A 0.39 kg axial fan has to hang in the middle of a round plastic housing, with its air passing the support as freely as possible; 20,000 supports are needed a year. About the fan's axis, the housing offers four bosses on a 113 mm circle at 45° to the vertical, for 3.5 mm screws, inside a 122 mm bore. The same screws clamp an air guide with a 98.5 mm opening against the support. The fan's 50 mm base has four M3 threads on a 40 mm circle, also at 45°, and a 12 mm cable outlet in its centre that points through the support. From there a 5.4 mm cable runs straight up and must be held about 37 mm above the axis. The support also has to earth the air guide through the fan's body.

The support must conduct and be flat, with as little area as possible in the air, so it is a stamped cross of galvanised DX51D, 2 mm thick.

Its hub is about 46 mm across the flats and almost hides behind the fan's 50 mm base. Only the four arms, each 11 mm wide, and the cable's tongue cross the air; the arms cover about a fifth of the ring-shaped passage. The fan's 3.8 N, hanging some 20 mm off the plate, bends two arms with about 5 MPa.

Holes of 3.8 mm meet the bosses and 3.4 mm the fan's threads. A 13 mm hole in the centre passes the cable outlet.

Between the upper arms a tongue, 9 mm wide, carries the cable. It widens to 15 mm at 40 mm above the axis, so a cable tie at 37 mm can't slip off the end.

The model, in FreeCAD:

```python
"""Fan stay."""

import math
import FreeCAD as App
import Part
from FreeCAD import Vector

M3_CLEAR = 3.4
STAY_PCD = 113
STAY_T, STAY_HUB_D, STAY_ARM, STAY_D, STAY_HOLE = 2, 54, 11, 121, 3.8
FAN_PCD = 40
STAY_LEAD_HOLE = 13
TONGUE_W, TONGUE_NECK, TONGUE_HEAD, TONGUE_END = 9, 40, 15, 45


def polar(radius, angle):
    return radius * math.cos(math.radians(angle)), radius * math.sin(math.radians(angle))


def ring_of(diameter, start, count=4):
    return [polar(diameter / 2, start + 360 * k / count) for k in range(count)]


def turned_by(points, angle):
    c, s = polar(1, angle)
    return [(x * c - y * s, x * s + y * c, *rest) for x, y, *rest in points]


def outline(points):
    """A face through corners (u, v, radius)."""
    corners = [Vector(u, v, 0) for u, v, radius in points]
    arcs = []
    for k, (u, v, radius) in enumerate(points):
        corner = corners[k]
        back = (corners[k - 1] - corner).normalize()
        ahead = (corners[(k + 1) % len(corners)] - corner).normalize()
        half = back.getAngle(ahead) / 2
        reach = radius / math.tan(half)
        middle = corner + (back + ahead).normalize() * (radius / math.sin(half) - radius)
        arcs.append(Part.Arc(corner + back * reach, middle, corner + ahead * reach).toShape())
    edges = []
    for arc, following in zip(arcs, arcs[1:] + arcs[:1]):
        start = arc.valueAt(arc.LastParameter)
        end = following.valueAt(following.FirstParameter)
        edges += [arc, Part.LineSegment(start, end).toShape()]
    return Part.Face(Part.Wire(edges))


STAY_SCREWS = ring_of(STAY_PCD, 45)
FAN_FIXINGS = ring_of(FAN_PCD, 45)


def stay_outline():
    """Four arms, and between the upper two a tongue to which the fan's cable is tied."""
    corner, arm, hub = STAY_D / 2 - 0.3, STAY_ARM / 2, STAY_HUB_D / 2
    arms = [p for k in range(4) for p in turned_by([(hub, -arm, 4), (corner, -arm, 4), (corner, arm, 4), (hub, arm, 4)], 135 + 90 * k)]
    tongue = [(TONGUE_W / 2, arms[0][1], 3), (TONGUE_W / 2, TONGUE_NECK, 1), (TONGUE_HEAD / 2, TONGUE_NECK, 1.5), (TONGUE_HEAD / 2, TONGUE_END, 2)]
    return arms + tongue + [(-x, y, r) for x, y, r in tongue[::-1]]


stay = outline(stay_outline()).extrude(Vector(0, 0, STAY_T))
holes = [Part.makeCylinder(STAY_HOLE / 2, STAY_T + 2, Vector(x, y, -1)) for x, y in STAY_SCREWS]
holes += [Part.makeCylinder(M3_CLEAR / 2, STAY_T + 2, Vector(x, y, -1)) for x, y in FAN_FIXINGS]
holes.append(Part.makeCylinder(STAY_LEAD_HOLE / 2, STAY_T + 2, Vector(0, 0, -1)))

result = stay.cut(holes)
Part.show(result)
```
